This is the elbow housing of a 50 kg welding robot, 60 a year. It joins the elbow drive to the forearm's gearbox.

Zero is the elbow axis, y along it, z up, forearm toward −x.
- Reducer at y = 150: 246 pilot, 56 deep; twelve M12 on a 272 circle.
- Its motor at y = −70: 110 pilot, four M8 on a 145 circle, and a 40 × 55 × 8 shaft seal. The space between holds grease, filled and vented from the motor side.
- Forearm gearbox against x = −130, centred at z = 210: four M10 at y ±120, z 136 and 284, and 8 mm dowels at y −90, z 285 and y 90, z 135.
- Three 80 mm square motors pass through that face at y −84, 0 and 84, z = 210, and reach back over the axis.
- Equipment plate on top at z = 372: eight M8 at x −112 and −74, y ±70 and ±105.
- A hex key must reach a clamp screw at x = −97, y = −9, z = 210 from above.
- A pin of the gauge that finds the elbow's zero enters the barrel from +x at y = 125, z = 0: a 7 mm hole, 10 deep.

Forearm load on the gearbox face: 900 N m, doubled when accelerating.

Two drives at right angles, a grease chamber and a tall mounting face would take many welds. Sixty a year pays for a pattern, so it is a ductile iron sand casting round one core, machined from five sides.

The barrel has a 165 mm radius at its widest, which passes 5 mm under the three motors. After draft, 25 mm remains outside the reducer's screw circle. A wall about 58 mm thick rises from it to the top face. Its 256 × 102 mm window lets the motors through, with 4 mm to spare at each side.

The window leaves two 18 mm ribs, the weakest place. At 1,800 N m the upper screws pull 1,800 / 0.148 = 12.2 kN, 117 mm above the window's lower edge. With about 54 mm of depth after draft, the ribs see some 80 MPa, well below the iron's yield.

Two M8 ports beside the motor serve the grease, and an 11 mm hole from the top admits the hex key.

The model, in CadQuery:

```python
"""Elbow."""

import math
import cadquery as cq


def ring(pcd, count, first=0, at=(0, 0)):
    """Evenly spaced points on a circle."""
    return polar(pcd, [first + 360 * k / count for k in range(count)], at)


def polar(pcd, angles, at=(0, 0)):
    return [(at[0] + pcd / 2 * math.cos(math.radians(a)), at[1] + pcd / 2 * math.sin(math.radians(a))) for a in angles]


def four(u, v, at=(0, 0)):
    """A point and its mirror images."""
    return [(at[0] + a * u, at[1] + b * v) for a, b in ((1, 1), (-1, 1), (-1, -1), (1, -1))]


ELBOW_RISE = 210
LEAD_IN = 1
DRAFT, STOCK = 1.5, 3
CLAMP_HOLE = 9  # castings and thick plates are screwed to the mill's plate through these
GAUGE_D, GAUGE_DEPTH = 7, 10  # a mastering gauge with two pins drops into the holes on both sides of an axis when it stands at zero
MOTOR_PILOT, MOTOR_NOSE, MOTOR_PCD, MOTOR_BOLT, MOTOR_HUB, MOTOR_SEAL = 110, 6, 145, 8, 40, 55
SEAL_WIDTH = 8
GEAR_PILOT, GEAR_NOSE, GEAR_CASE_BOLT, GEAR_CASE_HOLES = 246, 56, 12, ring(272, 12, 15)
U_SEAT_Y, U_MOTOR_Y = 150, -70
BARREL_R, ELBOW_X, ELBOW_HALF, ELBOW_TOP = 165, -130, 150, 372
ELBOW_WINDOW, ELBOW_LUGS = (-128, 128, 167, 269), polar(372, (-75, -20))
ELBOW_WALL = [(-136, 88), (-136, ELBOW_TOP + 6), (-52, ELBOW_TOP + 6), (-52, 345, 8), (-72, 330, 12), (-72, 160, 15), (-45, 145), (-95, 106)]
ELBOW_FACE, WINDOW_DEPTH, U_NIPPLE, U_VENT = (112, 308), 62, (82, 0), (-82, 0)
AXIS = (0, ELBOW_RISE)
CASE_BOLTS = four(120, 74, AXIS)
CASE_DOWELS = [(-90, ELBOW_RISE + 75), (90, ELBOW_RISE - 75)]
KEY_WAY_AT = (-97, -9)
KEY_WAY_D = 11
DRESS_BOLTS = [(x, y) for x in (-112, -74) for y in (-105, -70, 70, 105)]


def outline(plane, points):
    """A closed profile through corners (u, v) or (u, v, radius); the first corner is sharp."""
    spots = [cq.Vector(p[0], p[1]) for p in points]
    profile = cq.Workplane(plane).moveTo(spots[0].x, spots[0].y)
    for k in range(1, len(points)):
        here = spots[k]
        if len(points[k]) == 2:
            profile = profile.lineTo(here.x, here.y)
            continue
        back, on = (spots[k - 1] - here).normalized(), (spots[(k + 1) % len(spots)] - here).normalized()
        leg = points[k][2] / math.tan(back.getAngle(on) / 2)
        start, end = here + back * leg, here + on * leg
        profile = profile.lineTo(start.x, start.y).tangentArcPoint((end.x, end.y), relative=False)
    return profile.close()


def box(x0, x1, y0, y1, z0, z1):
    return cq.Workplane("XY", origin=(x0, y0, z0)).box(x1 - x0, y1 - y0, z1 - z0, centered=False)


def rod(axis, d, a, b, spots=((0, 0),)):
    """Rods from a to b along an axis. Points across x are (y, z), across y (x, z), across z (x, y)."""
    plane = {"x": "YZ", "y": "XZ", "z": "XY"}[axis]
    a, b = (-a, -b) if axis == "y" else (a, b)
    return cq.Workplane(plane).workplane(offset=a).pushPoints(list(spots)).circle(d / 2).extrude(b - a)


def cone(r, a, b, at=(0, 0), edge=0):
    """A cast boss along y: radius r at a, drawn in toward b, where its edge is rounded."""
    height = abs(b - a)
    tip = r - height * math.tan(math.radians(DRAFT))
    side = 1 if b > a else -1
    boss = cq.Workplane(obj=cq.Solid.makeCone(r, tip, height, cq.Vector(at[0], a, at[1]), cq.Vector(0, side, 0)))
    return boss.faces(">Y" if side > 0 else "<Y").edges().fillet(edge) if edge else boss


def register(d, mouth, floor, lead=LEAD_IN):
    """A bore along y, with its lead-in."""
    side = 1 if floor > mouth else -1
    profile = [(0, floor), (d / 2, floor), (d / 2, mouth + side * lead), (d / 2 + lead, mouth), (0, mouth)]
    return cq.Workplane("XY").polyline(profile).close().revolve(360, (0, 0, 0), (0, 1, 0))


def gear_room(mouth, floor, room, prints):
    """The core for a reducer's housing, about y: the pilot with its stock, the room behind it and the two prints."""
    r, step = GEAR_PILOT / 2 - 4, mouth - GEAR_NOSE
    return [(0, prints[0]), (20, prints[0]), (22, floor, 4), (room, floor, 15), (room, step - 10, 4), (r, step + 2, 4), (r - 3, prints[1]), (0, prints[1])]


def elbow_core():
    profile = gear_room(U_SEAT_Y, U_MOTOR_Y + 36, 132, (-115, 195))
    return outline("XY", profile).revolve(360, (0, 0, 0), (0, 1, 0))


def elbow_casting():
    casting = (
        cone(BARREL_R, 0, U_SEAT_Y + STOCK, edge=5)
        .union(cone(BARREL_R, 0, U_MOTOR_Y + 14, edge=16))
        .union(cone(100, U_MOTOR_Y + 15, U_MOTOR_Y - STOCK))
    )
    wall = outline("XZ", ELBOW_WALL).extrude(ELBOW_HALF - 4, taper=DRAFT)
    casting = casting.union(wall).union(wall.mirror("XZ"))
    for side in (-1, 1):
        for at in ELBOW_LUGS:
            casting = casting.union(cone(28, 0, side * 14, at, 4))
    return casting.cut(elbow_core())


elbow = elbow_casting().intersect(box(-250, 250, U_MOTOR_Y - 100, U_SEAT_Y, -250, ELBOW_TOP))
elbow = elbow.cut(rod("y", 210, U_MOTOR_Y, U_MOTOR_Y - 5))

# Pilot and tapped holes for the reducer's case
elbow = (
    elbow.cut(register(GEAR_PILOT, U_SEAT_Y, U_SEAT_Y - GEAR_NOSE - 1))
    .cut(rod("y", GEAR_CASE_BOLT, U_SEAT_Y, U_SEAT_Y - 2.5 * GEAR_CASE_BOLT - 2, GEAR_CASE_HOLES))
)

# Pilot, lip seal's seat, way for the input gear and four tapped holes
seal_y = U_MOTOR_Y + MOTOR_NOSE + 1
elbow = (
    elbow.cut(register(MOTOR_PILOT, U_MOTOR_Y, seal_y, 0.5))
    .cut(register(MOTOR_SEAL, seal_y, seal_y + SEAL_WIDTH + 2, 0.5))
    .cut(rod("y", MOTOR_HUB + 6, U_MOTOR_Y, U_MOTOR_Y + 45))
    .cut(rod("y", MOTOR_BOLT, U_MOTOR_Y, U_MOTOR_Y + 2 * MOTOR_BOLT + 2, ring(MOTOR_PCD, 4, 45)))
)

elbow = (
    elbow.cut(box(ELBOW_X - 10, ELBOW_X, -ELBOW_HALF, ELBOW_HALF, *ELBOW_FACE))
    .cut(box(ELBOW_X, ELBOW_X + WINDOW_DEPTH, *ELBOW_WINDOW).edges("|X").fillet(10))
    .cut(rod("x", 10, ELBOW_X, ELBOW_X + 28, CASE_BOLTS))
    .cut(rod("x", 8, ELBOW_X, ELBOW_X + 16, CASE_DOWELS))
    .cut(rod("z", 8, ELBOW_TOP, ELBOW_TOP - 20, DRESS_BOLTS))
    .cut(rod("y", CLAMP_HOLE, -15, 15, ELBOW_LUGS))
    .cut(rod("y", 8, U_MOTOR_Y, U_MOTOR_Y + 40, [U_NIPPLE, U_VENT]))
    .cut(rod("z", KEY_WAY_D, ELBOW_TOP, ELBOW_RISE, [KEY_WAY_AT]))
    .cut(rod("x", GAUGE_D, BARREL_R - 1, BARREL_R - 3 - GAUGE_DEPTH, [(U_SEAT_Y - 25, 0)]))
)

result = elbow
```
